This is one arm of a very flat scissor lift; each robot has two of this kind, 400 a year.

Datum: the arm's centre, where it turns on a 20 mm shaft in a bush of 23 outside diameter. Hardened 12 mm pins are pressed in 270 either side of it.

When lowered, the lift folds into 59 mm between a base and a carrier plate. One pin is then 20 above the base, the other 20 below the carrier, and the centre 29.5 from both. Sideways there are 13 between the neighbouring arm and the bearing blocks, and the centre bush has a 1.5 flange on the outside. The neighbouring arm's bush has the same flange, facing this arm.

The shaft pushes up at the centre, and both ends are held down. Each end sees 480 N with a centred load, and 950 N if the load stands over one side.

The arm bends most at its centre, right where the bush hole weakens it, so it should be deepest there. The fold allows 29.5 either side; I use 24, which leaves over 5 mm to base and carrier. The ends need only a 16 radius round the pins, and 4 mm stay free there. Between them the edges taper.

At 8 mm thick, the centre section less its hole has 2,730 mm³. With the load over one side: 950 x 270 / 2,730 = 94 MPa. S355 leaves a good reserve and also grips the pressed pins well. The thickness leaves 5 of the 13 mm: 3 for the two bush flanges and 2 for running gaps.

The outline is laser-cut. The three holes are reamed in one jig, because unequal arms would tilt the load. A 0.5 chamfer at both mouths leads pins and bush in. The seats are masked when the arm is zinc-plated.

CAD program (FreeCAD, mm):

```python
"""Outer arm."""

import math

import FreeCAD as App
import Part
from FreeCAD import Vector

SIDES = (-1, 1)  # the arm's two ends, along x
LEAD_IN = 0.5
ARM_L = 540
ARM_T = 8
ARM_END_R = 16
ARM_MID_R = 24
PIN_D = 12
SHAFT_BUSH_D = 23


def led_in(shape, points, d, depth):
    """Through holes with a chamfer at both mouths."""
    for x, y in points:
        shape = shape.cut(Part.makeCylinder(d / 2, depth, Vector(x, y, 0)))
        for z, turn in ((depth, -1), (0, 1)):
            mouth = Part.makeCone(d / 2 + LEAD_IN, d / 2, LEAD_IN, Vector(x, y, z), Vector(0, 0, turn))
            shape = shape.cut(mouth)
    return shape


def arm_blank():
    """A scissor arm, deepest at the crossing, with the holes for two pins and a bush."""
    rise = math.asin((ARM_MID_R - ARM_END_R) / (ARM_L / 2))
    middle, tip = ARM_MID_R / math.cos(rise), ARM_L / 2 + ARM_END_R
    x, y = ARM_L / 2 + ARM_END_R * math.sin(rise), ARM_END_R * math.cos(rise)

    # the crossing is rounded with radius tip, tangent to the sloping sides
    centre_y = middle - tip / math.cos(rise)
    mid_x, mid_y = tip * math.sin(rise), centre_y + tip * math.cos(rise)
    crown = centre_y + tip

    outline = Part.Wire([
        Part.Arc(Vector(-mid_x, -mid_y, 0), Vector(0, -crown, 0), Vector(mid_x, -mid_y, 0)).toShape(),
        Part.LineSegment(Vector(mid_x, -mid_y, 0), Vector(x, -y, 0)).toShape(),
        Part.Arc(Vector(x, -y, 0), Vector(tip, 0, 0), Vector(x, y, 0)).toShape(),
        Part.LineSegment(Vector(x, y, 0), Vector(mid_x, mid_y, 0)).toShape(),
        Part.Arc(Vector(mid_x, mid_y, 0), Vector(0, crown, 0), Vector(-mid_x, mid_y, 0)).toShape(),
        Part.LineSegment(Vector(-mid_x, mid_y, 0), Vector(-x, y, 0)).toShape(),
        Part.Arc(Vector(-x, y, 0), Vector(-tip, 0, 0), Vector(-x, -y, 0)).toShape(),
        Part.LineSegment(Vector(-x, -y, 0), Vector(-mid_x, -mid_y, 0)).toShape(),
    ])
    arm = Part.Face(outline).extrude(Vector(0, 0, ARM_T))
    arm = led_in(arm, [(e * ARM_L / 2, 0) for e in SIDES], PIN_D, ARM_T)
    return led_in(arm, [(0, 0)], SHAFT_BUSH_D, ARM_T)


result = arm_blank()
Part.show(result)
```
